- Holds a belt idler at the right distance from its plate in a rover's wheel drive.
- It sits on an M4 bolt. Datum: the plastic plate's face; the idler's first bearing begins 26 from it.
- The bearing has a 4 mm bore and an inner ring 6.9 across. The seal beyond that ring must stay free.
- Bolt, spacer and inner rings are clamped together and don't turn.
- The belt presses the idler sideways with up to 50 N.
- The drive is open, so wet mud reaches the part.
- 16 a year.

Its length is given, 26, and with it the belt's line. The ends must be square, or the clamped idler would lean under the belt's 50 N. Turning gives both in one short job from bar.

The outside is 6.8: just under the 6.9 inner ring, so that it stays off the seal, and otherwise as large as possible. With a 4.2 bore for the M4 bolt, each end keeps a face of 18 mm², of which 16 bear on the plastic round the plate's 4.5 hole. That is little: an M4 bolt tightened as in steel, to some 4 kN, would press it with 250 MPa and sink the spacer into the plate, which yields at about 40. So the bolt's lock nut is tightened only 0.25 N m beyond its own drag, which clamps with about 300 N, or 19 MPa.

Stainless 303 suits wet mud without plating, which would add to the length, and it turns easily. Edges of 0.2 on the outside take off the burrs.

The part in CadQuery (millimetres):

```python
"""Long spacer."""

import cadquery as cq

PLATE_T = 10
INNER_FACE = -12
GAP_START = INNER_FACE + PLATE_T
MOTOR_H = 24
PULLEY_START = GAP_START + MOTOR_H
IDLER_START = PULLEY_START + 2
IDLER_SPACER_D, IDLER_SPACER_BORE = 6.8, 4.2


def sleeve_profile(bore, outside, length, edge=0.3):
    return [(bore / 2, 0), (outside / 2 - edge, 0), (outside / 2, edge), (outside / 2, length - edge), (outside / 2 - edge, length), (bore / 2, length)]


LONG_SPACER = IDLER_START - GAP_START
profile = sleeve_profile(IDLER_SPACER_BORE, IDLER_SPACER_D, LONG_SPACER, 0.2)

result = (
    cq.Workplane("XZ")
    .polyline(profile)
    .close()
    .revolve(360, (0, 0, 0), (0, 1, 0))
)
```
